A floor-cleaning robot carries its 24 kg battery on a tray low in a welded frame, and this member holds up one side of the tray. It runs between two upright frame legs, each 30 mm square, whose facing sides are 385 mm apart; the tray's flat underside lies on it, 100 mm above the floor, and is welded to it. When the battery is drawn out sideways for service, the nearer member takes about 350 N, spread along its length. At least 60 mm must stay free above the floor. The mill air is dusty but dry, the frame is coated as a whole, and 200 are needed a year.

This is a short beam with welded ends, so stock tube does the job. I use S235 box tube, 30 × 30 × 2 mm, as wide as the legs, so that the faces line up and can be welded all round.

Spread over 385 mm, 350 N gives at most 350 × 385 / 8 = 17 N m. The tube's section modulus is about 1,815 mm³, so the stress is 9 MPa. Strength does not set the size. The 2 mm wall is easy to weld without burning through, and the top gives the tray a flat seat 22 mm wide between its rounded corners.

With its top at 100 mm, the tube leaves 70 mm above the floor. Both ends are sawn square to 385 mm. It has no holes, so either end and any side fits.

CAD program (CadQuery, mm):

```python
"""Sill, drawn standing on one end at z = 0, with z along the tube; in the frame it lies level."""

import cadquery as cq

TUBE, TUBE_WALL, TUBE_R = 30, 2, 4
LEG_XS = (-120, 120, 535)

TUBE_LENGTH = LEG_XS[2] - LEG_XS[1] - TUBE

bore = (
    cq.Workplane("XY")
    .rect(TUBE - 2 * TUBE_WALL, TUBE - 2 * TUBE_WALL)
    .extrude(TUBE_LENGTH)
    .edges("|Z")
    .fillet(TUBE_R - TUBE_WALL)
)

tube = (
    cq.Workplane("XY")
    .rect(TUBE, TUBE)
    .extrude(TUBE_LENGTH)
    .edges("|Z")
    .fillet(TUBE_R)
    .cut(bore)
)

result = tube
```
